On each side of a quadcopter a tie links the front and rear motor mounts, because the arms are only 4 mm thick and bend easily sideways. Measure from the midpoint between the two motors, whose axes lie 76 mm forward and back. Each mount has a flat underside for the tie. M2 screws pass through it 6 to 8 mm from the motor's axis, one toward the midpoint and one straight outward. The arm runs diagonally under the axis at 45 degrees. On the tie's side, a cheek of the mount hangs down beside the arm. It is 4.6 mm wide and reaches 4.55 mm from the arm's middle, and a screw head on it may reach 5.95 mm. Loads are crash blows and vibration, outdoors. At two to a frame, 2,000 are needed yearly.

A flat tie under two flat faces can be routed from sheet in one piece. I use 3 mm phenolic laminate with the fibres along the shank, where the pull runs.

The shank is 4.3 mm wide, so little of it stands in the propellers' air. Each end spreads into two eyes of 3.9 mm radius, one under each screw position. Two screws stop the end from turning about a single one. The eyes are slotted from 6 mm outward, so both motor screw circles fit.

The end stops 2.2 mm from the arm's middle, 0.2 mm off its flank. A notch 4.9 mm wide goes round the cheek with 0.15 mm on each side, so the brace hooks onto the mount as well as being screwed to it. The notch reaches 6.1 mm out and clears the cheek's screw head, whichever way that faces.

The model, in build123d:

```python
"""Brace."""

from math import sqrt
from build123d import *

WHEELBASE = 215
MOTOR_R = WHEELBASE / 2
ARM_ANGLE = 45
MOTOR_XY = MOTOR_R / sqrt(2)
M2_CLEAR = 2.2
OUTSIDE_R = 0.5
ARM_T = 4
PAD_SPAN = 21.5
MOTOR_CIRCLES = (12, 16)  # the ends of the mount's slots; standard M2 motor bases 12 x 12 (size 2004) and 12 x 16 (size 1806), measured across the shaft
FORK_W = 4.6
BRACE_T = 3
BRACE_W, SHANK_IN = 4.3, -3.5  # the shank's width, and its inner edge
EYE_R = 3.9
EYE_OFFSET, OUTER_EYE_OFFSET = MOTOR_CIRCLES[1] / 2, 8.5
EYE_SLOT = (MOTOR_CIRCLES[0] / 2, EYE_OFFSET)  # from the motor's axis: both eyes are slotted as far in as the mount
OUTER_EYE_SLOT = (EYE_SLOT[0], 9)
BRACE_BLEND, BRACE_WAIST = 3, 6
BRACE_EDGE = ARM_T / 2 + 0.2  # from the arm's middle
FORK_NOTCH_W, FORK_NOTCH_R = FORK_W + 0.3, 1.5  # the notch hooks the brace on the fork's cheek
FORK_NOTCH_OUT = 6.1  # from the arm's middle, past the cross screw's head


def turned(x, y, angle):
    point = Vector(x, y).rotate(Axis.Z, angle)
    return point.X, point.Y


def beside_arm(along, across):
    """A point in the plan, along the front right arm and to its left."""
    return turned(along, across, ARM_ANGLE)


# each end has two eyes under two lobes of the mount, joined by a bridge round the fork
motor = Vector(0, MOTOR_XY)
inner_eye, outer_eye = motor + Vector(SHANK_IN + EYE_R, -EYE_OFFSET), motor + Vector(OUTER_EYE_OFFSET, 0)
half_span = (outer_eye - inner_eye) / 2
waist = inner_eye + half_span + half_span.normalized().rotate(Axis.Z, -90) * sqrt((EYE_R + BRACE_WAIST) ** 2 - half_span.length ** 2)
on_arm = Location(motor, ARM_ANGLE - 90)  # x across the arm, toward the brace
with BuildPart() as brace:
    with BuildSketch() as plan:
        with Locations((SHANK_IN, 0)):
            Rectangle(BRACE_W, inner_eye.Y, align=(Align.MIN, Align.MIN))
        with Locations(inner_eye, outer_eye):
            Circle(EYE_R)
        inward = Vector(beside_arm(0, EYE_R))
        Polygon(inner_eye + inward, inner_eye, waist, outer_eye, outer_eye + inward, align=None)
        with Locations(on_arm):
            Rectangle(2 * BRACE_EDGE, PAD_SPAN, mode=Mode.SUBTRACT)
            RectangleRounded(2 * FORK_NOTCH_OUT, FORK_NOTCH_W, FORK_NOTCH_R, mode=Mode.SUBTRACT)
        with Locations(waist):
            Circle(BRACE_WAIST, mode=Mode.SUBTRACT)
        fillet(plan.vertices().sort_by_distance((SHANK_IN + BRACE_W, inner_eye.Y - EYE_R, 0))[0], BRACE_BLEND)
        fillet(plan.vertices().sort_by_distance(motor)[:2], OUTSIDE_R)
        for (start, end), angle in ((EYE_SLOT, -90), (OUTER_EYE_SLOT, 0)):
            with Locations(motor + Vector(turned((start + end) / 2, 0, angle))):
                SlotCenterToCenter(end - start, M2_CLEAR, rotation=angle, mode=Mode.SUBTRACT)
        mirror(about=Plane.XZ)
    extrude(amount=BRACE_T)

result = brace.part
```
